- Sits at the foot of a sliding tube in a telescopic pole. It guides that tube in the outer one and stops it from being pulled out.
- Datum: the sliding tube's lower end.
- Its place: a neck 8.6 mm across, from 3 to 30 mm above the datum. The tube is 9.4 mm across above and below it, chamfered to 8.4 mm at the very end.
- Outer tube: 10.6 mm bore, drawn aluminium; the sleeve slides and turns in it.
- Upper stop: a flat shoulder around a 9.7 mm hole, met with up to 100 N.
- It goes on by hand from the tube's lower end, any way round.
- Yearly need: 50,000.

This piece must slide on aluminium and spring open once, which suits acetal. It is injection moulded as a plain ring with an even wall of 0.85 mm.

The outside is 10.3 mm, which leaves 0.3 mm of play in the outer tube. It overlaps the shoulder by 0.3 mm all round: about 9 mm², so a 100 N pull gives 11 MPa.

A closed ring would have to stretch by 9 % to pass the 9.4 mm collar. A slit of about 1.45 mm along the whole length lets it open by bending instead. Once inside the outer tube it has only 0.15 mm of room on each side, and it would need 0.4 mm to climb over the collar, so it cannot come off in use.

The length is 26.8 mm, 0.2 mm less than the neck. A long sleeve also spreads the two guides of the pole apart, which reduces the sign's lean.

The part in CadQuery (millimetres):

```python
"""Stop sleeve. Z = 0 is its own lower end, which lies 3 to 3.2 mm above the sliding tube's lower end."""

import math

import cadquery as cq

DRAFT = 1
OUTER_D = 12
OUTER_WALL = 0.7
NECK_D, NECK_FROM = 8.6, 3  # the inner tube's neck, in which the stop sleeve lies
OVERLAP = 30  # of the two tubes at full height
GUIDE_PLAY = 0.3  # on the diameter, in the outer tube
SLEEVE_PLAY, SLEEVE_SLIT = 0.2, 1.5  # along the neck; the slit lets it spring over the tube's end
SLEEVE_L = OVERLAP - NECK_FROM - SLEEVE_PLAY

# the slit is widest on the outside and narrows towards the axis
slit_out = SLEEVE_SLIT / 2
slit_in = slit_out - OUTER_D / 2 * math.tan(math.radians(DRAFT))
slit = (
    cq.Workplane("XY")
    .polyline([(-slit_in, 0), (slit_in, 0), (slit_out, OUTER_D / 2), (-slit_out, OUTER_D / 2)])
    .close()
    .extrude(SLEEVE_L)
)

# snaps into the inner tube's neck, runs in the outer tube and meets the upper stop's shoulder at full height
sleeve = (
    cq.Workplane("XY")
    .circle((OUTER_D - GUIDE_PLAY) / 2 - OUTER_WALL)
    .circle(NECK_D / 2)
    .extrude(SLEEVE_L)
    .cut(slit)
)

result = sleeve
```
